Two gearboxes lie side by side in a small robot, and this part holds both down. From the middle between them and the top of the posts at either side, the gearboxes reach 14.6 mm outward and 2 mm up; the posts run from 14.8 to 19.7 mm, are 5 mm wide and have M2 pilots at ±17.3 mm. A firm foam strip, 26 x 6 x 2 mm, goes between and must be squeezed to 1.4 mm, which takes about 16 N. The tyres turn 20.5 mm from the middle and a battery tray lies 5.8 mm above the posts; the robot may see 50 °C, and uses two such parts, so 100 a year.

With 5.8 mm of height and a screw only at each end, the part becomes a low bridge: 39.4 mm long, 10 mm wide and 5.4 mm high. It ends level with the posts, 0.8 mm short of the tyres.

A recess underneath, 26.4 x 6.4 mm, keeps the foam in place. Its roof lies 3.4 mm above the posts, and the gearboxes reach 2 mm, so the foam is left with 1.4 mm. Outside the recess the bridge stays 0.4 mm above the gearboxes and 0.2 mm beside them, so only foam touches them.

The 16 N bends the middle with about 84 N mm. Even counted as only 2 mm thick over its full width, the section sees 84 / 6.7 = 13 MPa, which PETG bears. I print it solid and on its back, so that the layers run along the bridge and bending doesn't pull them apart. The ears are 3 mm thick, with the screw heads sunk beside the bridge.

The part in CadQuery (millimetres):

```python
"""Motor clamp. A bridge over both gearboxes, on z = 0."""

import cadquery as cq

PLAY = 0.2
LEAD_IN = 0.3
SMALL_R = 1
CLEAR_D = 2.3
HEAD_ROOM_D = 4.6
WIDTH = 49
SIDE_X = WIDTH / 2
WHEEL_D = 36
TREAD = 4
ARCH_GAP = 0.8
AXLE_Z = WHEEL_D / 2
ARCH_X = SIDE_X - TREAD - ARCH_GAP
MOTOR_X = 7.7
GEARBOX_T = 13.8
GEARBOX_H = 20
GEARBOX_X = MOTOR_X + GEARBOX_T / 2
GEARBOX_TOP_Z = AXLE_Z + GEARBOX_H / 2
CLAMP_SCREW_X = 17.3
CLAMP_FOOT_Z = 26
CLAMP_W, CLAMP_T, CLAMP_EAR_T, CLAMP_LIFT = 10, 2, 3, 0.4
SPONGE_L, SPONGE_W, SPONGE_T, SPONGE_SQUEEZE = 26, 6, 2, 0.6  # firm foam, about 0.1 MPa at this 30%
SPONGE_SEAT_H = GEARBOX_TOP_Z + SPONGE_T - SPONGE_SQUEEZE - CLAMP_FOOT_Z

inside, under, top = GEARBOX_X + PLAY, GEARBOX_TOP_Z + CLAMP_LIFT - CLAMP_FOOT_Z, SPONGE_SEAT_H + CLAMP_T
half = [(inside, under), (inside, LEAD_IN), (inside + LEAD_IN, 0), (ARCH_X, 0), (ARCH_X, top)]
clamp = (
    cq.Workplane("XZ")
    .polyline(half + [(-x, z) for x, z in reversed(half)])
    .close()
    .extrude(CLAMP_W / 2, both=True)
)

sponge_seat = (
    cq.Workplane("XY")
    .rect(SPONGE_L + 2 * PLAY, SPONGE_W + 2 * PLAY)
    .extrude(SPONGE_SEAT_H)
    .edges("|Z")
    .fillet(SMALL_R)
)
head_room = (
    cq.Workplane("XY", origin=(0, 0, CLAMP_EAR_T))
    .pushPoints([(-CLAMP_SCREW_X - HEAD_ROOM_D / 2, 0), (CLAMP_SCREW_X + HEAD_ROOM_D / 2, 0)])
    .slot2D(2 * HEAD_ROOM_D, HEAD_ROOM_D)
    .extrude(top)
)
screw_holes = (
    cq.Workplane("XY")
    .pushPoints([(-CLAMP_SCREW_X, 0), (CLAMP_SCREW_X, 0)])
    .circle(CLEAR_D / 2)
    .extrude(top)
)

result = clamp.cut(sponge_seat).cut(head_room).cut(screw_holes)
```
